- **Job:** keep water and dirt out of a drone's battery socket while no battery is plugged in. It must stay on the machine when open.
- **Socket:** its mouth is 32 x 12 mm with 3 mm corner radii, inside a body of 36 x 16 mm that stands 1 mm proud of a plastic cover. A rubber bezel round the body, 41 x 21 mm outside, lies on the cover, flush with the socket's top.
- **Cover:** 2.5 mm thick. A slot of 8 x 1.8 mm, parallel to the socket's long side, lies 12.5 mm from the socket's centre. The part is fitted from above.
- **Use:** opened and shut by a thumb, perhaps ten times a day, sometimes in gloves.
- **Surroundings:** sun, hosing, crop chemicals, 0 to 40 °C.
- **Number:** 500 a year.

One piece has to be plug, hinge and anchor, which points to rubber. I press it flat in EPDM, so the mould needs no slides.

The lid is 36 x 20 mm and 2 mm thick. A hollow rim on it, 4 mm deep, measures 32.6 x 12.6 mm and so fits the mouth with 0.3 mm of squeeze per side. Its 2.3 mm wall can give, where a solid block would be stiff to push in.

A plain lid would be easy to shut but not to open: it lies flat on the bezel and ends 0.5 mm inside the bezel's long edge, so a thumb would find nothing to lift, least of all in a glove. The edge opposite the strap therefore has a tab, 15 mm wide and reaching 8 mm further out, which is 7.5 mm past the bezel. Across its tip, on the outer face, runs a ridge 3 mm high and 3 mm thick. A thumb that pushes this ridge toward the strap curls the tab up and peels the lid off.

An 8 mm strap joins lid and cover. The lid's centre lies 24 mm along it from the cover, although the socket is only 12.5 mm away. The spare length lets the strap bow over instead of creasing. At its foot is a barb, 11 mm wide at the shoulder and tapering to about 6 mm, which catches under the cover by 1.5 mm on each side. It would not push in: the shoulder, 11 x 2 mm, has a slot of 8 x 1.8 mm to pass, a third less area, and rubber swells when pushed. It must be pulled, so the barb ends in a tail 6 mm wide, 1.5 mm thick and 30 mm long. This is threaded in from above, drawn through from below while the cover is off the machine, and then cut away.

The part in build123d (millimetres), as it leaves the mould, with its tail:

```python
"""Socket flap. Stands open; z points to the socket, y upward from the cover's top."""

from build123d import *

WALL = 2.5
PLUG_SIZE = (16, 36)
FLAP_T = 2
FLAP_SIZE = (36, 20)
FLAP_STRAP = 8
FLAP_Z = 24
FLAP_GRIP = 0.3
FLAP_TAB = (15, 8)  # width, reach beyond the lid
FLAP_RIDGE = 3  # height and thickness
FLAP_TAIL = (6, 30, 1.5)  # width, length, thickness

w, h = FLAP_SIZE
with BuildPart() as part:
    with BuildSketch():
        with Locations((0, -WALL - 2)):
            Rectangle(FLAP_STRAP, FLAP_Z, align=(Align.CENTER, Align.MIN))
        with Locations((0, -WALL - 0.1)):
            Trapezoid(FLAP_STRAP + 3, 4, 60, rotation=180, align=(Align.CENTER, Align.MIN))  # barb under the cover
        with Locations((0, FLAP_Z)):
            RectangleRounded(w, h, 5)
        with Locations((0, FLAP_Z + h / 2)):
            Rectangle(FLAP_TAB[0], 2 * FLAP_TAB[1])  # thumb tab; its inner half lies within the lid
    extrude(amount=FLAP_T / 2, both=True)
    with BuildSketch(Plane.XY.offset(FLAP_T / 2)):
        with Locations((0, FLAP_Z)):
            RectangleRounded(PLUG_SIZE[1] - 4 + 2 * FLAP_GRIP, PLUG_SIZE[0] - 4 + 2 * FLAP_GRIP, 3 + FLAP_GRIP)  # tight in the socket's mouth
            RectangleRounded(PLUG_SIZE[1] - 8, PLUG_SIZE[0] - 8, 1.5, mode=Mode.SUBTRACT)
    extrude(amount=4)
    with BuildSketch(Plane.XY.offset(-FLAP_T / 2)):
        with Locations((0, FLAP_Z + h / 2 + FLAP_TAB[1])):
            Rectangle(FLAP_TAB[0], FLAP_RIDGE, align=(Align.CENTER, Align.MAX))  # ridge for the thumb, on the outer face
    extrude(amount=-FLAP_RIDGE)
    with BuildSketch():
        with Locations((0, -WALL - 4.1)):
            Rectangle(FLAP_TAIL[0], FLAP_TAIL[1], align=(Align.CENTER, Align.MAX))  # pulls the barb through the slot, then is cut away
    extrude(amount=FLAP_TAIL[2] / 2, both=True)

result = part.part
```
